Inside the base of a panning phone holder, one part must carry motor, lower spindle bearing and circuit board. Heights are above the desk; the datum is the pan axis, front is -y.

- Bearing: 19 mm outside, 6 mm wide, underside at height 39.5. A screw with a 10 mm flange reaches it from below.
- Gearmotor: 12 x 10 mm face at height 50.5, shaft up, 17.58 mm from the axis at 30 degrees. Two M1.6 screws 9 mm apart, square to that radius; 4 mm boss.
- Board: back face at y = -19.9, two 2.2 mm tapping screws at x = ±8.5, height 48.2.
- Fixing: three 5.4 mm bosses end at height 61.2 on radius 19.3, at -30, 90 and 210 degrees, for 2.6 mm tapping screws from below. The housing's floor above them has its underside at 62.2.
- The gear wheel, radius 14.4, turns from height 55.8 up.

The phone loads the bearing with 7 N sideways; the motor reacts with 0.05 N m. 100,000 a year.

Bearing and motor sit in one ABS moulding, so the distance between the gears depends on as few parts as possible.

A 1.6 mm plate lies on the motor's face. Below it a pocket with 0.1 mm of play a side takes the motor's turning reaction, so the two small screws only hold it up.

The bearing sits in a cup with walls of 1.9 mm, 1.8 mm near the rim. Its seat is 18.92 mm, a light press, and has no draft over the first 2.9 mm. The 16.6 mm hole in its floor lets the flanged screw through and still holds the outer ring. The cup's rim rises to 54.5 mm, 1.3 mm under the wheel, and two ribs tie it to each post.

The three posts pass outside the wheel and end in sockets 1 mm deep that centre on the bosses.

The plate is cut straight at the front. An apron hangs there with two bosses for the board; they point forward and are the one feature that needs a slide.

The model, in build123d:

```python
"""Carrier."""

import math
from functools import cache
from build123d import *

FINE_DRAFT = 0.7  # ribs, bosses and bores
WALL = 1.8
LEAD_IN = 0.4
SCREW_CLEAR = 2.9
SMALL_PILOT = 1.75
BOSS_D = 5.4
SHELL_WALL = 2
DECK_Z = 64
DECK_HOLE = 16.6
UNDER_DECK = DECK_Z - WALL
BUTTON_Z = 49.7
HEAD_ROOM = 5.4
THIRDS = (0, 120, 240)
CORNER_ANGLE = -30  # the first of the three posts
BEARING_D = 19
BEARING_LAND = 2.9
TAIL_W = 6
TAIL_Z = 39.5
SEAT_GRIP = 0.08
MODULE = 0.5
PINION_TEETH = 14
WHEEL_TEETH = 56
CENTRES = MODULE * (PINION_TEETH + WHEEL_TEETH) / 2 + 0.08  # opened, so that the mesh runs free 0.08 either way
MOTOR_ANGLE, MOTOR_Z = 30, 50.5
MOTOR_W = 12
MOTOR_H = 10
MOTOR_BOSS = 4
MOTOR_HOLES = 9
CARRIER_T, CARRIER_R, CARRIER_RIM_Z, APRON_Y, APRON_Z = 1.6, 25.5, 54.5, -15.5, 45
CARRIER_TOP = MOTOR_Z + CARRIER_T
POST_R, POST_D, POST_SOCKET = 19.3, 8.2, 1
POST_SEAT_Z = UNDER_DECK - POST_SOCKET - CARRIER_T
BOARD_Y = -19.9
BOARD_W = 35
BOARD_HOLES = ((-8.5, -1.5), (8.5, -1.5))
UP = (Align.CENTER, Align.CENTER, Align.MIN)
DOWN = (Align.CENTER, Align.CENTER, Align.MAX)


def tan(degrees):
    return math.tan(math.radians(degrees))


def polar(radius, angle):
    return radius * math.cos(math.radians(angle)), radius * math.sin(math.radians(angle))


def corners(radius):
    """Three points at this radius, in the directions of the posts."""
    return [polar(radius, CORNER_ANGLE + turn) for turn in THIRDS]


def turned(*outline):
    """A body of revolution about z, from points of radius and height."""
    with BuildPart() as body:
        with BuildSketch(Plane.XZ):
            Polygon(*outline, align=None)
        revolve(axis=Axis.Z)
    return body.part


def peg(diameter, start, end, draft=FINE_DRAFT):
    """A round boss or core pin on z that narrows from start to end."""
    return turned((0, start), (diameter / 2, start), (diameter / 2 - abs(end - start) * tan(draft), end), (0, end))


def blade(length, width, start, end, draft=FINE_DRAFT):
    """A rib or a rectangular pocket on z that narrows from start to end."""
    with BuildPart() as body:
        with BuildSketch(Plane((0, 0, start), x_dir=(1, 0, 0), z_dir=(0, 0, end - start))):
            Rectangle(length, width)
        extrude(amount=abs(end - start), taper=draft)
    return body.part


MOTOR_AT = Pos(*polar(CENTRES, MOTOR_ANGLE), MOTOR_Z) * Rot(Z=MOTOR_ANGLE - 90)
BOARD_AT = Plane((0, BOARD_Y, BUTTON_Z), x_dir=(1, 0, 0), z_dir=(0, -1, 0)).location


def board_pilots():
    return [BOARD_AT * Pos(*hole) * peg(SMALL_PILOT + 0.1, 0, BOARD_Y - APRON_Y - CARRIER_T) for hole in BOARD_HOLES]


@cache
def make_carrier():
    cup, seat = BEARING_D + 2 * SHELL_WALL, (BEARING_D - SEAT_GRIP) / 2
    with BuildPart() as carrier:
        with BuildSketch(Plane.XY.offset(MOTOR_Z)):
            Circle(CARRIER_R)
            split(bisect_by=Plane.XZ.offset(-APRON_Y), keep=Keep.BOTTOM)
        extrude(amount=CARRIER_T)
        with Locations((0, APRON_Y + CARRIER_T / 2)):
            add(blade(BOARD_W - 8, CARRIER_T, MOTOR_Z, APRON_Z))  # the apron that carries the board
        with Locations(*[BOARD_AT * Pos(*hole) for hole in BOARD_HOLES]):
            add(peg(BOSS_D - 0.4, BOARD_Y - APRON_Y - 0.5, 0))
        add(board_pilots(), mode=Mode.SUBTRACT)
        with Locations(*corners(POST_R)):
            add(peg(POST_D + 0.2, CARRIER_TOP, UNDER_DECK))
        add(peg(cup, MOTOR_Z, TAIL_Z - CARRIER_T))  # the cup of the lower bearing
        add(peg(cup, CARRIER_TOP, CARRIER_RIM_Z))
        with PolarLocations((cup / 2 + POST_R) / 2 - 1, 3, CORNER_ANGLE):  # ribs from its rim to the posts
            with GridLocations(0, POST_D - 2 * CARRIER_T, 1, 2):
                add(blade(POST_R - cup / 2, CARRIER_T, CARRIER_TOP, CARRIER_RIM_Z - 0.2))
        with Locations(MOTOR_AT):  # the pocket and the holes for an N20 face
            Box(MOTOR_W + 2.6, MOTOR_H + 2.6, 2.8, align=DOWN)
            Box(MOTOR_W + 0.2, MOTOR_H + 0.2, 2.8, align=DOWN, mode=Mode.SUBTRACT)
            Cylinder(MOTOR_BOSS / 2 + 0.1, CARRIER_T, align=UP, mode=Mode.SUBTRACT)
            with GridLocations(MOTOR_HOLES, 0, 2, 1):
                Cylinder(0.9, CARRIER_T, align=UP, mode=Mode.SUBTRACT)
        with Locations(*corners(POST_R)):
            add(peg(HEAD_ROOM + 0.2, MOTOR_Z, POST_SEAT_Z), mode=Mode.SUBTRACT)
            with Locations((0, 0, UNDER_DECK)):
                Cylinder(BOSS_D / 2 + 0.05, POST_SOCKET, align=DOWN, mode=Mode.SUBTRACT)
                Cylinder(SCREW_CLEAR / 2, POST_SOCKET + CARRIER_T, align=DOWN, mode=Mode.SUBTRACT)
        add(turned((0, TAIL_Z - CARRIER_T), (DECK_HOLE / 2 + 0.05, TAIL_Z - CARRIER_T), (DECK_HOLE / 2, TAIL_Z), (seat, TAIL_Z), (seat, TAIL_Z + BEARING_LAND), (seat + 0.1, TAIL_Z + TAIL_W),
                   (seat + 0.25, CARRIER_RIM_Z - LEAD_IN), (seat + 0.25 + LEAD_IN, CARRIER_RIM_Z), (0, CARRIER_RIM_Z)), mode=Mode.SUBTRACT)
    return carrier.part


result = make_carrier()
```
